In each pole of a breaker, 15 A passes from the heater of the overload trip to the load terminal. This part joins the two and lies on a moulded shelf under the terminal lug.

Datum: the axis of the M4 screw that comes up through the shelf into the lug. "Inward" is away from the wire.

- The lug's foot, 16 wide and 14 long, stands on it, centred on the datum.
- The heater's flat end, 12 wide and 1.8 off centre, lies under it from 7.3 to 12.8 inward.
- A steel magnet's flat foot, 12 wide, stands on it from 7.4 to 12.3 inward.
- Both are joined to it for good and must stay on through a short circuit.
- The seat is 16.25 wide, and its end wall is 7.2 outward.
- It should add no heat of its own to the trip.
- Make 180,000 a year.

Everything that touches this part is flat and on one of two levels, so it is a plain plate, pierced and blanked from 2 mm ETP copper. Copper carries the current with almost no heat: 15² x 1.75 x 10⁻⁵ x 10 / 32 is about 1 mW between lug and heater. Silver plate, 3 µm thick, keeps the joint under the lug low in resistance.

- **Width 16:** the lug stands on it with its full width, and the seat holds it square with 0.12 a side, so the hole meets the screw.
- **Length 19.8:** it starts level with the lug's outer end and stops 12.8 inward, where the heater bends away. That gives the heater a brazed lap of 5.5 x 12 = 66 mm², and the magnet's foot nearly as much on the other face.
- **Hole 4.5:** clearance for the M4 screw. Beside it 23 mm² of copper remains, at 0.65 A/mm².

The corners are rounded to 1.

The part in CadQuery (millimetres):

```python
"""Load strap. The screw's axis, the datum, is at x = 0, y = 12.2; inward is +Y, and the underside is at z = 22."""

import cadquery as cq

LUG_Y = 12.2
SHELF = 22
CHANNEL_Y = (25, 107.5)
STRAP_T = 2
STRAP_END = 5.2
LUG_W = 16
TERMINAL_SCREW = (4, 12, 8, 3.1)

result = (
    cq.Workplane("XY", origin=(0, 0, SHELF))
    .center(0, (STRAP_END + CHANNEL_Y[0]) / 2)
    .rect(LUG_W, CHANNEL_Y[0] - STRAP_END)
    .extrude(STRAP_T)
    .edges("|Z")
    .fillet(1)
    .cut(
        cq.Workplane("XY", origin=(0, LUG_Y, SHELF))
        .circle((TERMINAL_SCREW[0] + 0.5) / 2)
        .extrude(STRAP_T)
    )
)
```
